- Guides a shaft that lifts a vacuum door, stops it turning, and keeps the bellows round it from buckling.
- Datum: underside of the mounting plate, up positive.
- Plate and flange: 26 mm bore from 0 to 22.5 mm, then a 40 mm recess up to 23.5 mm, into which the vent opens. On a 35 mm circle below: two M4 threads at 0° and 180°, a 4.01 mm dowel at 90°, a vent at 270°, and four 7 mm screw heads midway between.
- Bellows: 27 mm bore, from 23.5 mm up to the moving head at 78.5 mm (open) or 118.5 mm (shut).
- Shaft: 17.95 mm, with flats 11.91 mm apart, facing 0° and 180°, that run from its lower end up to 1.5 mm when open.
- Room below: 46 mm across, 20 mm deep while the air cylinder is on, open below once it is off. The bush must then draw out downwards.
- 60 N sideways at 145 mm when shut; turning under 1°.
- Dry, in air; 120 °C bake. 400 a year.

No grease and a 120 °C bake point to a bearing-grade PEEK, turned from bar, with the slot and dowel hole milled in one set-up.

A long bush suits both shaft and bellows. It rises 75.5 mm, 3 mm short of the head at its lowest. The side load then presses on the nose with 60 × 145 / 75.5 = 115 N. At 25.96 mm outside it stands 0.5 mm clear of the bellows and covers 52 of its 95 mm when shut. The nose tapers to 24 mm so that the folds slide over it.

A 44 mm flange, 12 mm thick, bears against the plate. Its slot, 12 mm wide, runs on the shaft's flats with 0.09 mm of play, about 0.4° each way. The flats run out at the shaft's lower end, so the bush slips off downwards.

Four 8 mm notches clear the neighbouring screw heads, so the bush comes out without loosening them.

The model, in CadQuery:

```python
"""Guide bush. Bears the shaft inside, steadies the bellows outside and keys the shaft's flats; it draws out on the air side."""

from math import cos, radians, sin, tan
import cadquery as cq

LEAD_IN, LEAD_ANGLE, NOSE_ANGLE = 0.5, 30, 15
LEAD_L = LEAD_IN / tan(radians(LEAD_ANGLE))
SHAFT_SIZE = 18
KEY_T, KEY_D, KEY_SLOT_W, KEY_SLOT_L, KEY_SLOT_R, KEY_NOTCH = 12, 44, 12, 21, 3.5, 8
GUIDE_BORE, BUSH_L, BUSH_NOSE_D = 26, 75.5, 24
BUSH_D = GUIDE_BORE - 0.04
SCREW_CIRCLE = 35
SCREW_HOLE = 4.5
PIN_SLIP = 4.03
VENT_D = 3.3
STATIONS = [(SCREW_CIRCLE / 2 * cos(radians(a)), SCREW_CIRCLE / 2 * sin(radians(a))) for a in range(0, 360, 45)]
BUSH_SCREWS = STATIONS[::4]
DOWEL = STATIONS[2]
VENT = STATIONS[6]


def turned(*points):
    """Revolves an outline of (diameter, z) points about z."""
    outline = [(d / 2, z) for d, z in points]
    return cq.Workplane("XZ").polyline(outline).close().revolve(360, (0, 0, 0), (0, 1, 0))


def taper(d, nose):
    """Length of a lead-in cone between two diameters."""
    return (d - nose) / 2 / tan(radians(NOSE_ANGLE))


bush = turned((0, 0), (0, -KEY_T), (KEY_D, -KEY_T), (KEY_D, 0), (BUSH_D, 0), (BUSH_D, BUSH_L - taper(BUSH_D, BUSH_NOSE_D)),
              (BUSH_NOSE_D, BUSH_L), (SHAFT_SIZE + 2 * LEAD_IN, BUSH_L), (SHAFT_SIZE, BUSH_L - LEAD_L), (SHAFT_SIZE, 0))

base = cq.Workplane("XY", origin=(0, 0, -KEY_T))
key_slot = cq.Sketch().rect(KEY_SLOT_W, KEY_SLOT_L).vertices().fillet(KEY_SLOT_R).reset()
bush = bush.cut(base.placeSketch(key_slot).extrude(KEY_T + 1))
for d, places in ((SCREW_HOLE, BUSH_SCREWS), (PIN_SLIP, [DOWEL]), (VENT_D, [VENT])):
    bush = bush.cut(base.pushPoints(places).circle(d / 2).extrude(KEY_T + 1))
bush = bush.cut(  # room for the four neighbouring screw heads
    base.polarArray(KEY_D / 2, 45, 360, 4)
    .slot2D(KEY_D - SCREW_CIRCLE + KEY_NOTCH, KEY_NOTCH)
    .extrude(KEY_T + 1)
)

result = bush
```
